A repair stand's mast needs a foot that grips garage floors, paving and rough ground without marking them. The mast is an aluminium tube, 48 mm outside and 2 mm thick, leaning 6° forward. The centre of its lower end is 6 mm from the floor, measured along the tube. A bracket surrounds the tube from 26 mm above that end.

Rain that enters the mast runs down to a ring inside it, whose 25 mm bore lies 6 mm forward of the axis, and must get out through the foot. The foot carries about 150 N. It stays outdoors in sun and wet, and must not fall off when the stand is lifted. The yearly need is 20,000.

Grip, sun and ozone point to EPDM rubber, pressed in a mould that parts at the rim.

The foot is a cup, 58 mm across and 32 mm high on its axis. Its socket is 46.8 mm, so the rubber is stretched 1.2 mm over the 48 mm tube and holds by its own squeeze. It covers the whole 26 mm up to the bracket, with a wall of 5.6 mm.

The sole is cut 6° off square, so it lies flat on the floor although the mast leans. This leaves the rubber thinner under the front of the tube and thicker behind.

Water collects at the low, forward side. An 8 mm hole therefore sits 14 mm forward of the axis, within the ring's bore. On a flat floor the hole alone would be sealed, so a gutter 6 mm wide and 1.5 mm deep leads from it to the side of the sole. A 3 mm radius rounds the sole's edge.

The part in FreeCAD (millimetres):

```python
"""Mast foot. The origin is where the tube's axis meets the floor, 6 mm below the tube's end; Z runs up along the tube, X forward."""

import FreeCAD as App
import Part
from FreeCAD import Vector

LEAN = 6
LOWER_D = 48
LOWER_Z = 6
FOOT_D, FOOT_H = 58, 32
DRAIN_D, DRAIN_X, GUTTER_DEEP = 8, 14, 1.5  # in the foot's sole, at the low side of the nut ring's bore
SQUEEZE = 1.2  # of rubber on what it grips

sole = App.Placement(Vector(0, 0, 0), App.Rotation(Vector(0, 1, 0), -LEAN))  # lies flat on the floor
floor = Part.makeBox(2 * FOOT_D, 2 * FOOT_D, 2 * FOOT_H, Vector(-FOOT_D, -FOOT_D, -2 * FOOT_H))
floor.Placement = sole
foot = Part.makeCylinder(FOOT_D / 2, 2 * FOOT_H, Vector(0, 0, -FOOT_H)).cut(floor)
bottom = min(foot.Faces, key=lambda f: f.CenterOfMass.z)
foot = foot.makeFillet(3, bottom.Edges)

socket = Part.makeCylinder((LOWER_D - SQUEEZE) / 2, FOOT_H, Vector(0, 0, LOWER_Z))
foot = foot.cut(socket)

# rain leaves the mast here, and by a gutter to the +Y side
drain = Part.makeCylinder(DRAIN_D / 2, 2 * FOOT_H, Vector(DRAIN_X, 0, -FOOT_H))
gutter = Part.makeBox(DRAIN_D - 2, FOOT_D, GUTTER_DEEP, Vector(DRAIN_X - (DRAIN_D - 2) / 2, 0, 0))
gutter.Placement = sole
foot = foot.cut(drain).cut(gutter)

result = foot
Part.show(result)
```
